This is the first drum of a pipette's mechanical counter: it shows fractions of a microlitre and advances the next drum once a turn. Heights are from the plate below it.
- One turn is 1 µL; readable to 0.05 µL or finer through a window in front.
- Sleeve inside: Ø9.7, with a groove Ø8.1 centred at height 2.5 that holds a rubber ring of 1 mm section. It comes in from above. The ring must drag the drum round, yet slip for calibration.
- Calibration: a point, through a side port 3.6 wide at height 0.1 to 1.4, 90° clockwise from the window seen from above, pushes the drum round.
- Pinion: module 0.7, eight teeth, axis 9.8 out and 154° clockwise from the window seen from above, height 5.2 to 8.2. Below 6.35 only every second tooth is present. It must turn a quarter turn per drum turn and stay locked between.
- Room: 8.8 mm radius; next drum at height 7.2.
- Steam at 121 °C.
- 20,000 a year.

Fifty ticks round a 17 mm drum are 1.07 mm apart and stand for 0.02 µL each, finer than the 0.05 µL asked. Every fifth is longer and marks a tenth. They lie along the upper edge, so a smooth band remains below for numerals.

Each level does one job. At the foot, a disc with 20 notches faces the side port; one notch is 0.05 µL. The drum comes next. Above it, a disc of 7.52 mm radius keeps the pinion from turning, except at one notch. There two teeth, 18° apart, move the pinion by two of its eight teeth, the quarter turn required.

The bore is 9.82 mm and has no draft, so the rubber ring is squeezed evenly, from 1.0 to 0.86 mm. A flare at the top leads the ring in without cutting it.

Glass-filled polypropylene bears the steam and keeps the small teeth stiff. All these shapes come out of a simple two-plate injection mould.

The model, in FreeCAD:

```python
"""Drive ring. Heights count from its foot, which runs 0.1 mm above the plate."""

from math import acos, cos, pi, radians, sin, tan
import FreeCAD as App
import Part
from FreeCAD import Vector

DRAFT = 0.6
LEAN = tan(radians(DRAFT))
PLAY = 0.12  # on the diameter, between bore and sleeve
MODULE = 0.7
RING_TEETH = 20
BACKLASH = 0.07
RING_TIP_R = 7.5
DRUM_D, GEAR_H, DRUM_H, LOCK_H, CARRY_H, RING_GAP = 17, 1.2, 3.8, 0.9, 1.1, 0.1
RING_STEP = GEAR_H + DRUM_H + LOCK_H + CARRY_H + RING_GAP
DIGIT = 36
TICKS, TICK_W, TICK_L, DIGIT_TICK_L = 50, 0.3, 0.7, 1.2  # along the drum's upper edge; the numerals' band stays smooth
NOTCHES = 20
NOTCH_W = 1.1
NOTCH_L = 1.4
PINION_ANGLE = 26
QUILL_D = 9.7
RING_TURN = PINION_ANGLE + DIGIT / 2  # the counter reads 10.0
Z = Vector(0, 0, 1)


def tooth(teeth, tip_r):
    """One involute tooth along +x, down to the axis."""
    base = MODULE * teeth / 2 * cos(radians(20))

    def flank(r, side):
        roll = acos(min(base / r, 1))
        half = (pi / 2 - BACKLASH / MODULE) / teeth + tan(radians(20)) - radians(20) - tan(roll) + roll
        return Vector(r * cos(half), side * r * sin(half), 0)

    middle = (base + tip_r) / 2
    outline = [
        Part.LineSegment(Vector(0, 0, 0), flank(base, -1)),
        Part.Arc(flank(base, -1), flank(middle, -1), flank(tip_r, -1)),
        Part.Arc(flank(tip_r, -1), Vector(tip_r, 0, 0), flank(tip_r, 1)),
        Part.Arc(flank(tip_r, 1), flank(middle, 1), flank(base, 1)),
        Part.LineSegment(flank(base, 1), Vector(0, 0, 0)),
    ]
    return Part.Face(Part.Wire([curve.toShape() for curve in outline]))


root, bore = MODULE * (RING_TEETH / 2 - 1.25), (QUILL_D + PLAY) / 2
half = 180 / RING_TEETH
drum_top = Vector(0, 0, GEAR_H + DRUM_H)

# drum with fifty ticks, a long one for each digit
drum = Part.makeCone(DRUM_D / 2, DRUM_D / 2 - DRUM_H * LEAN, DRUM_H, Vector(0, 0, GEAR_H))
ticks = []
for i in range(TICKS):
    length = DIGIT_TICK_L if i % (TICKS * DIGIT // 360) == 0 else TICK_L
    tick = Part.makeBox(0.5, TICK_W, length, Vector(DRUM_D / 2 - 0.25, -TICK_W / 2, drum_top.z - length))
    ticks.append(tick.rotated(Vector(0, 0, 0), Z, 180 - RING_TURN + i * 360 / TICKS))
drum = drum.cut(ticks)

# locking disc with one notch
lock = Part.makeCylinder(RING_TIP_R + 0.02, LOCK_H, drum_top)
wedge = Part.Face(Part.makePolygon([
    Vector(0, 0, 0),
    Vector(10, -10 * tan(radians(half)), 0),
    Vector(10, 10 * tan(radians(half)), 0),
    Vector(0, 0, 0),
]))
lock = lock.cut(wedge.extrude(Vector(0, 0, LOCK_H)).translated(drum_top))

# two carry teeth
core = Part.makeCylinder(root, LOCK_H + CARRY_H, drum_top)
one = tooth(RING_TEETH, RING_TIP_R).extrude(Vector(0, 0, LOCK_H + CARRY_H)).translated(drum_top)
carry = core.multiFuse([one.rotated(Vector(0, 0, 0), Z, angle) for angle in (-half, half)])

# notched calibration disc
disc = Part.makeCylinder(DRUM_D / 2 - 0.2, GEAR_H)
notch = Part.makeBox(2 * NOTCH_L, NOTCH_W, GEAR_H, Vector(DRUM_D / 2 - NOTCH_L, -NOTCH_W / 2, 0))
disc = disc.cut([notch.rotated(Vector(0, 0, 0), Z, 90 - RING_TURN + i * 360 / NOTCHES) for i in range(NOTCHES)])

ring = disc.multiFuse([drum, lock, carry]).removeSplitter()
ring = ring.cut(Part.makeCylinder(bore, RING_STEP))
# leads the calibration ring in
ring = ring.cut(Part.makeCone(bore, bore + 0.3, 0.7, Vector(0, 0, RING_STEP - RING_GAP - 0.7)))

result = ring.removeSplitter()
Part.show(result)
```
